- Job: drive a small lead screw from a motor pinion, at about 4.6:1.
- Pinion: nylon, 7 teeth, module 0.25, 20 degrees, profile shift +0.5, tip 2.4 mm, root 1.3 mm, no thinning for backlash. Centres 4.84 mm, wandering from 4.81 to 4.95 mm.
- Datum: the screw's free end, positive into the servo. The pinion spans -0.75 to 2.15 mm.
- Seat on the screw: 1.5 mm across, 0 to 1.4 mm, with a straight knurl 1.58 mm over its ridges. The screw then swells to 1.62 mm by 1.7 mm.
- A circuit board's end edge stands at 1.65 mm, across the gear's lower half. The floor lies 4.5 mm below the axis.
- Torque 1.8 mN m at stall, reversing; 15,750 rpm; dust and damp, no grease.
- Quantity: 100,000 a year.

With 7 teeth on the pinion, 32 teeth give 4.57:1. A shift of -0.5 balances the pinion's +0.5 and keeps the nominal centres at 4.875 mm, close to the 4.84 mm asked for.

The tip is 8.3 mm across, which leaves 0.35 mm to the floor. At 4.84 mm the gear's tips clear the pinion's root by 0.04 mm. All the backlash, 0.07 mm, is taken from this gear's teeth, because the pinion has none to spare.

I mould it in acetal: it runs dry against nylon and changes little in damp. The tooth force is 1.8 / 4 = 0.45 N, so a 1.2 mm face is ample.

A 2.8 mm hub lengthens the bore by 0.15 mm on the inner side, which makes up part of what the countersink takes from the grip. The 1.49 mm bore is stretched by only 0.7 % on the plain seat, while the knurl's ridges bite in and carry the torque. The bore is countersunk at the hub, where the screw enters and where it swells.

The part in CadQuery (millimetres):

```python
"""Gear. z = 0 is its outer face, 0.15 mm in from the screw's free end; z runs into the servo, toward the hub."""

import math
import cadquery as cq

LEAD_IN = 0.15
MODULE, PRESSURE_ANGLE, PROFILE_SHIFT, BACKLASH, ROOT_R = 0.25, 20, 0.5, 0.07, 0.06
GEAR_TEETH = 32
GEAR_D = 8.3
GEAR_ROOT_D = 7.1
GEAR_T = 1.2
GEAR_HUB_D, GEAR_HUB_H = 2.8, 0.15
GEAR_BORE = 1.49  # the knurl's ridges carry the torque; the hub is stretched by only 0.7 %


def spur_outline(teeth, shift, tip_d, root_d, backlash):
    """Involute teeth, the first on +x."""
    alpha = math.radians(PRESSURE_ANGLE)
    pitch_r = MODULE * teeth / 2
    base_r, root_r, tip_r = pitch_r * math.cos(alpha), root_d / 2, tip_d / 2
    thickness = MODULE * (math.pi / 2 + 2 * shift * math.tan(alpha)) - backlash

    def polar(r, tooth):
        angle = 2 * math.pi * tooth / teeth
        return r * math.cos(angle), r * math.sin(angle)

    def flank(r, side, tooth):
        roll = math.acos(min(base_r / r, 1))
        half = thickness / (2 * pitch_r) + math.tan(alpha) - alpha - math.tan(roll) + roll
        angle = 2 * math.pi * tooth / teeth + side * half
        return r * math.cos(angle), r * math.sin(angle)

    mid_r = 0.6 * base_r + 0.4 * tip_r
    outline = cq.Workplane("XY").moveTo(*flank(root_r, -1, 0))
    for k in range(teeth):
        outline = (
            outline.lineTo(*flank(base_r, -1, k))
            .threePointArc(flank(mid_r, -1, k), flank(tip_r, -1, k))
            .threePointArc(polar(tip_r, k), flank(tip_r, 1, k))
            .threePointArc(flank(mid_r, 1, k), flank(base_r, 1, k))
            .lineTo(*flank(root_r, 1, k))
            .threePointArc(polar(root_r, k + 0.5), flank(root_r, -1, (k + 1) % teeth))
        )
    return outline.close()


gear = (
    spur_outline(GEAR_TEETH, -PROFILE_SHIFT, GEAR_D, GEAR_ROOT_D, BACKLASH)
    .extrude(GEAR_T)
    .edges("|Z")
    .filter(lambda e: math.hypot(e.Center().x, e.Center().y) < GEAR_ROOT_D / 2 + 0.001)
    .fillet(ROOT_R)
)
hub = cq.Workplane("XY", origin=(0, 0, GEAR_T)).circle(GEAR_HUB_D / 2).extrude(GEAR_HUB_H)

result = (
    gear.union(hub)
    .faces(">Z")
    .workplane(origin=(0, 0, GEAR_T + GEAR_HUB_H))
    .cskHole(GEAR_BORE, GEAR_BORE + 2 * LEAD_IN, 60)
)
```
